In a 63 A circuit breaker, this part leads current from the line wire to the fixed contact tip. Origin: the terminal screw's axis at the wire's clamping plane; x toward the wire entry, z toward the screw's head, in mm.

- A cage, 9 wide inside, presses wire up to 25 mm² or a comb pin against z 0. An M5 screw presses from above with 2000 N. The cage leaves 1.9 above z 0.
- The case offers a slot 7.2 x 1.7, at x −6.0 to −4.7, and ledges below z 0 at x 4.8 to 6.2, beyond y ±3.
- A window, y ±2.2, opens at x 8.1. Live metal ends at least 3.5 behind it.
- The tip, 4 x 4, sits with its back at x −9.2, facing −x, centred at z −4.3.
- From z −9 the arc needs a path down, leaning 30° toward −x, onto a 7 mm wide steel runner that is joined behind it.
- 2 million a year.

One bent copper strip does everything here: it clamps the wire, carries the tip and starts the arc on its way. No joint lies between the clamp and the tip's seat. It is stamped from 1.5 mm ETP copper and silver-plated.

The strip is 7 mm wide, so 63 A flows through 10.5 mm² at 6 A/mm². Both bends have an inner radius of 1.5 mm, equal to the thickness, which copper takes without cracking. Between them is about 7 mm of flat for the 4 mm tip. The sloping end is 7 mm long and gives the runner a lap of 5.5 mm.

Under the screw the plate widens to 8.2 mm. Its shoulders cannot pass the 7.2 mm slot, so it can't be pushed inward. Two ears rest on the ledges. Between them the plate is cut back to x 4.5, which puts it 3.6 mm behind the window.

Three grooves, 0.2 mm deep, are coined across the clamping face. Their edges bite into the wire.

CAD program (CadQuery, mm):

```python
"""Fixed contact."""

from math import cos, radians, sin, tan
import cadquery as cq

SHOULDER = 44.5
WALL = 1.3
SCREW_X = 32.2
PLATE_Z, PLATE_T, PLATE_W, CLAMP_W = 27.5, 1.5, 7, 8.2
EAR_X, WINDOW_HALF = 6.1, 2.2  # the plate ends in two ears, one on each side of the window in the hood
GROOVES, GROOVE = (-2.9, 0, 2.9), (0.6, 6, 0.2)  # coined across the plate; their edges bite into the wire
CAGE_L = 9
POCKET = (27.5, 18.3, 37, SHOULDER - WALL)
TIP_AT = (23, 23.2)
SLOPE = 30
SLOPE_Z = 18.5
SLOPE_L = 7


def polar(r, angle, start=(0, 0)):
    return start[0] + r * cos(radians(angle)), start[1] + r * sin(radians(angle))


def edge_at(x, z):
    """Selects the edge across the strip at a corner of its section."""
    return cq.selectors.NearestToPointSelector((x, 0, z))


MID = PLATE_T / 2
KINK = (TIP_AT[0] + MID - SCREW_X, SLOPE_Z - PLATE_Z)
TIP = polar(SLOPE_L, -90 - SLOPE, KINK)
MITRE = MID * tan(radians(SLOPE / 2))


def bent_strip():
    """The strip that runs down from the clamp, bent with inner radius PLATE_T."""
    left, right = KINK[0] - MID, KINK[0] + MID
    upper, lower = KINK[1] + MITRE, KINK[1] - MITRE
    return (
        cq.Workplane("XZ")
        .polyline([
            (0, 0),
            (0, PLATE_T),
            (left, PLATE_T),
            (left, upper),
            polar(MID, 180 - SLOPE, TIP),
            polar(MID, -SLOPE, TIP),
            (right, lower),
            (right, 0),
        ])
        .close()
        .extrude(PLATE_W / 2, both=True)
        .edges(edge_at(right, 0) + edge_at(left, upper))
        .fillet(PLATE_T)
        .edges(edge_at(left, PLATE_T) + edge_at(right, lower))
        .fillet(2 * PLATE_T)
    )


def clamp_plate():
    """The part of a terminal plate that lies in the cage, with its ears toward +x."""
    half = [
        (POCKET[0] - SCREW_X + 0.1, CLAMP_W / 2),
        (EAR_X, CLAMP_W / 2),
        (EAR_X, WINDOW_HALF + 0.1),
        (CAGE_L / 2, WINDOW_HALF + 0.1),
    ]
    return (
        cq.Workplane("XY")
        .polyline([(x, -y) for x, y in half] + half[::-1])
        .close()
        .extrude(PLATE_T)
        .edges("|Z and (not <X)")
        .fillet(0.5)
    )


def coin_grooves():
    return (
        cq.Workplane("XY")
        .pushPoints([(x, 0) for x in GROOVES])
        .box(*GROOVE, centered=(True, True, False))
    )


plate = bent_strip().union(clamp_plate()).cut(coin_grooves())

result = plate
```
